- Closes the front of a grinding unit, carries its electronics and shows its lights. Dust and splashes, IP54; 400 a year.
- Datum: centre of the opening on the housing's front face; y up.
- Housing: recess 77.3 x 122.3 mm, corners R3.15, 4 mm deep, foam gasket behind. M2.5 at (±29.5, 53.5), (±35, 19.5) and (±33.5, −52.5).
- Control board 56 x 64 x 1.6, centred, on four M2.5 at (±24, ±28), with its components on the rear. A cylinder stands 6.2 mm behind the recess floor.
- Light board 62 x 11, centred at y 42.5: M2.5 at x ±14. Its lamps sit behind (±27.2, 44.5).
- A removable cap, 30 x 27 with R6 corners, sits at the centre over a service socket and is held by M3 on 19.5 x 14 mm.
- A service lead is clamped above it: M2.5 at y 29.5, 3 mm pin at y 40.

The tightest spot is behind the control board. Standoffs of 1.5 mm and a 1.6 mm board take 3.1 of the 6.2 mm and leave as much for the components, so the standoffs stay low.

The plate is 77 x 122 mm and 4 mm thick, so it sits flush in the recess. It is milled from 6061-T6 plate, front first, then the back with its standoffs in one piece with it, and anodised black.

No blind hole may break through, or dust gets in. Behind the cap's screws and the clamp's screw the plate is therefore 1 mm thicker.

The two light openings are slots of 14.5 x 7.5 mm with a wider step at the back, so that windows can be bonded in from behind and can't fall out. A 14 x 6 mm opening reaches the service socket from within the cap's shallow seat.

The front swells to a 5 mm crown, with a closed groove above the cap.

The part in CadQuery (millimetres):

```python
"""Cover."""

import cadquery as cq

SIDES = (-1, 1)
G1_8, G1_4 = 9.73, 13.157  # ISO 228 pipe threads, major diameter
TAP_DRILL = {2.5: 2.05, 3: 2.5, 4: 3.3, 5: 4.2, 6: 5, 10: 9, 12: 11, G1_8: 8.8, G1_4: 11.8}
CLEARANCE = {2.5: 2.9, 3: 3.4, 4: 4.5, 5: 5.5, 6: 6.6}
COUNTERBORE = {2.5: 5, 3: 6, 4: 8, 5: 9.5, 6: 11}
COVER_W = 77
COVER_H = 122
COVER_R = 3
COVER_T = 4
COVER_SCREWS = [(s * x, y) for s in SIDES for x, y in ((29.5, 53.5), (35, 19.5), (33.5, -52.5))]
COVER_SINK = 2.7
CROWN_H, CROWN_FLAT, CROWN_REACH, CROWN_STRAIGHT = 5, 2, 36, 28
WINDOW_L, WINDOW_W, WINDOW_PITCH, WINDOW_Y = 14.5, 7.5, 54.5, 44.5
WINDOW_X = WINDOW_PITCH / 2
WINDOW_RIM = 1
WINDOW_RIM_T = 1.5
CAP_W = 30
CAP_H = 27
CAP_R = 6
CAP_PLAY = 0.2
CAP_SEAT = 1
CAP_THREAD = 4
CAP_DRILL = 4.7
CAP_PITCH_X, CAP_PITCH_Y = 19.5, 14
CAP_SCREWS = [(i * CAP_PITCH_X / 2, j * CAP_PITCH_Y / 2) for i in SIDES for j in SIDES]
SERVICE_W = 14
SERVICE_H = 6
SERVICE_R = 2.2
GROOVE_W, GROOVE_R, GROOVE_FLOOR, GROOVE_Y0, GROOVE_Y1 = 10, 3, 1.2, 14.7, 26.5
CLAMP_SCREW_Y, CLAMP_SCREW_SEAT = 29.5, 0.6  # screw and pin hole for a service lead's clamp
CLAMP_PIN_Y, CLAMP_PIN_D, CLAMP_PIN_FLOOR = 40, 3, -2
CLAMP_THREAD, CLAMP_DRILL = 3.7, 4.4
BLIND_BOSS_H, BLIND_BOSSES = 1, [*CAP_SCREWS, (0, CLAMP_SCREW_Y)]  # they keep these holes from breaking through
BOARD_SCREWS = [(i * 24, j * 28) for i in SIDES for j in SIDES]
BOSS_D, BOARD_BOSS_H, LIGHT_BOSS_H, BOSS_THREAD, BOSS_DRILL = 6, 1.5, 3, 4.1, 4.8
LIGHT_BOARD_Y = 42.5
LIGHT_SCREWS = [(s * 14, 0) for s in SIDES]


def level(z):
    """A workplane at height z."""
    return cq.Workplane("XY", origin=(0, 0, z))


def plate(w, h, r, z, height):
    """A plate with rounded corners that stands on z."""
    return level(z).rect(w, h).extrude(height).edges("|Z").fillet(r)


def rods(points, z, d, height):
    """Upright cylinders that start at z; a negative height goes down."""
    return level(z).pushPoints(points).circle(d / 2).extrude(height)


def crown():
    """The cover's swell: a crest that fades into the plate through a hollow of the same radius."""
    turn = ((CROWN_FLAT + CROWN_REACH) / 2, CROWN_H / 2)
    profile = (
        cq.Workplane("XZ")
        .moveTo(0, 0)
        .lineTo(0, CROWN_H)
        .lineTo(CROWN_FLAT, CROWN_H)
        .tangentArcPoint(turn, relative=False)
        .tangentArcPoint((CROWN_REACH, 0), relative=False)
        .close()
    )
    side = profile.extrude(CROWN_STRAIGHT / 2, both=True)
    end = profile.toPending().revolve(180, (0, 0, 0), (0, 1, 0)).translate((0, CROWN_STRAIGHT / 2, 0))
    half = side.union(end)
    return half.union(half.rotate((0, 0, 0), (0, 0, 1), 180))


back = -COVER_T
windows = [(s * WINDOW_X, WINDOW_Y) for s in SIDES]
bosses = ((BOARD_BOSS_H, BOARD_SCREWS), (LIGHT_BOSS_H, [(x, LIGHT_BOARD_Y + y) for x, y in LIGHT_SCREWS]))

cover = plate(COVER_W, COVER_H, COVER_R, back, COVER_T).union(crown())
cover = cover.cut(plate(CAP_W + 2 * CAP_PLAY, CAP_H + 2 * CAP_PLAY, CAP_R + CAP_PLAY, CAP_SEAT, CROWN_H))

groove = (
    cq.Workplane("XY")
    .box(GROOVE_W, GROOVE_Y1 - GROOVE_Y0, 2 * CROWN_H, centered=(True, True, False))
    .edges()
    .fillet(GROOVE_R)
    .translate((0, (GROOVE_Y0 + GROOVE_Y1) / 2, GROOVE_FLOOR))
)
cover = cover.cut(groove)

cover = (
    cover.cut(plate(SERVICE_W, SERVICE_H, SERVICE_R, back, COVER_T + CROWN_H))
    .cut(level(back).pushPoints(windows).slot2D(WINDOW_L, WINDOW_W).extrude(COVER_T + CROWN_H))
    .cut(
        level(back)
        .pushPoints(windows)
        .slot2D(WINDOW_L + 2 * WINDOW_RIM, WINDOW_W + 2 * WINDOW_RIM)
        .extrude(WINDOW_RIM_T)
    )
)

cover = (
    cover.cut(rods(COVER_SCREWS, CROWN_H, CLEARANCE[2.5], -(CROWN_H + COVER_T)))
    .cut(rods(COVER_SCREWS, CROWN_H, COUNTERBORE[2.5], -(CROWN_H + COVER_SINK)))
    .union(rods(BLIND_BOSSES, back, BOSS_D, -BLIND_BOSS_H))
    .cut(rods(CAP_SCREWS, CAP_SEAT, 3, -CAP_THREAD))
    .cut(rods(CAP_SCREWS, CAP_SEAT, TAP_DRILL[3], -CAP_DRILL))
)

clamp_screw = [(0, CLAMP_SCREW_Y)]
cover = (
    cover.cut(rods(clamp_screw, CROWN_H, COUNTERBORE[2.5], -(CROWN_H - CLAMP_SCREW_SEAT)))
    .cut(rods(clamp_screw, CLAMP_SCREW_SEAT, 2.5, -CLAMP_THREAD))
    .cut(rods(clamp_screw, CLAMP_SCREW_SEAT, TAP_DRILL[2.5], -CLAMP_DRILL))
    .cut(rods([(0, CLAMP_PIN_Y)], CROWN_H, CLAMP_PIN_D, -(CROWN_H - CLAMP_PIN_FLOOR)))
)

for height, spots in bosses:  # standoffs of the boards
    cover = (
        cover.union(rods(spots, back - height, BOSS_D, height))
        .cut(rods(spots, back - height, 2.5, BOSS_THREAD))
        .cut(rods(spots, back - height, TAP_DRILL[2.5], BOSS_DRILL))
    )

result = cover
```
